- Locks the hand-set adjusting screw of a glue valve, so that vibration cannot change the setting.
- The screw has an M8 x 1 thread and rises from the middle of the valve's flat top, 26 mm square.
- The screw's knob is 12.5 mm in diameter. Its underside stands 5.7 to 7 mm above the valve's top, depending on the setting.
- The user tightens and frees the lock by hand, without tools, and needs about 1¼ turns to free it.
- Glue and solvent wipes reach it.
- 400 a year.

A ring on the same thread, turned down against the valve's top, locks the screw by jamming the threads, with no further part.

Height comes from the smallest gap. At 5.7 mm under the knob, a 4 mm ring leaves 1.7 mm, and 1¼ turns at 1 mm pitch need 1.25 mm. Four millimetres also give nearly four threads at every setting.

The outside is 16 mm, so the rim stands 1.75 mm beyond the knob all round and fingers can reach it while the other hand keeps the knob still. It stays well inside the 26 mm top. The upper edge has a 0.5 mm chamfer; the lower face is left full for contact, but for the ends of the knurl's grooves, which take 4% of it.

Fingers wet with glue or solvent slip on a smooth rim, so it can't be relied on to lock or free by hand. The 3.5 mm of rim below the chamfer therefore has a straight knurl of 0.8 mm pitch, finished at 16 mm outside: 63 grooves, 0.3 mm deep. The lower face is turned after knurling, so that no burr holds it off the valve.

303 stainless turns and taps easily from bar and withstands the solvent.

The model, in CadQuery:

```python
"""Lock ring."""

import cadquery as cq

# straight knurl of 0.8 pitch, turned by 3 degrees to keep its grooves off the solid's seam
knurl = (
    cq.Workplane("XY")
    .polarArray(8, 3, 360, 63)
    .polygon(4, 0.6)
    .extrude(4)
)

result = (
    cq.Workplane("XZ")
    .polyline([(4, 0), (8, 0), (8, 3.5), (7.5, 4), (4, 4)])
    .close()
    .revolve(360, (0, 0, 0), (0, 1, 0))
    .cut(knurl)
)
```
